- Lets a crew screw an aerial or an airspeed probe on to a drone's thin plastic skin, and take it off for transport.
- Four on each aircraft, 600 a year.
- Datum: the skin's outer face.
- What screws in: an M6 stud, 9.5 mm long, under a shoulder 9 to 34 mm across.
- The probe's stud ends in two hose nipples, 8 mm long and 5.0 mm across the pair, which must pass through the socket.
- The skin is 1.0 mm thick at three places and 1.7 mm at the fourth, with a 10.2 mm hole.
- The probe stands on the tip of the nose. There the skin falls back from the datum by up to 1.0 mm at the edge of the hole and 1.6 mm at 6.5 mm from the axis; at the other places by 0.4 mm at most.
- Behind the three thinner places a bonded nylon backing continues the 10.2 mm bore to 9 mm below the datum.
- Worst load: a 10 N knock at the tip of a 220 mm aerial, 2.2 N m.
- Out in rain and sun, and screwed on and off for years.

A thread in the plastic would wear out with repeated use, so the socket is metal: 6061-T6, turned, tapped and parted from bar, then tumbled. At 600 a year a plain round part is quick work on a bar lathe.

The body is 10 mm across, which leaves 0.1 mm all round for glue. It reaches 6.5 mm below the skin's outer face, so the nylon backing, and not just 1 mm of plastic, resists a knock on the aerial. A small lead-in at the lower end helps it into the hole.

A 13 mm flange, 1.4 mm thick, lies on the skin over 0.1 mm of glue. It covers the edge of the hole and keeps the socket from being pushed inward. At the tip of the nose the flat flange does not reach the curved skin: the gap is up to 1.1 mm at the hole and 1.7 mm at the flange's rim. That socket must be bedded in thickened epoxy that fills the whole gap, or only the glue in the bore resists a push. The M6 thread runs right through, 8 mm long, so the 9.5 mm stud never bottoms and its shoulder always seats on the flange. The probe's nipples pass through it too. They are 5.0 mm across, and an M6 thread may be as narrow as 4.92 mm inside, so the hole is drilled to 5.1 mm before it is tapped.

The part in FreeCAD (millimetres):

```python
"""Skin socket."""

import FreeCAD as App
import Part
from FreeCAD import Vector

SOCKET_D = 10
SOCKET_FLANGE = 13
SOCKET_LENGTH = 8
SOCKET_THREAD = 6
SOCKET_OUTSIDE = [(SOCKET_D - 1, 1.5 - SOCKET_LENGTH), (SOCKET_D, 2 - SOCKET_LENGTH), (SOCKET_D, 0.1), (SOCKET_FLANGE, 0.1), (SOCKET_FLANGE, 1.5)]
profile = [*SOCKET_OUTSIDE, (SOCKET_THREAD, 1.5), (SOCKET_THREAD, 1.5 - SOCKET_LENGTH)]

points = [Vector(d / 2, 0, z) for d, z in profile]
face = Part.Face(Part.makePolygon(points + points[:1]))

result = face.revolve(Vector(0, 0, 0), Vector(0, 0, 1), 360)
Part.show(result)
```
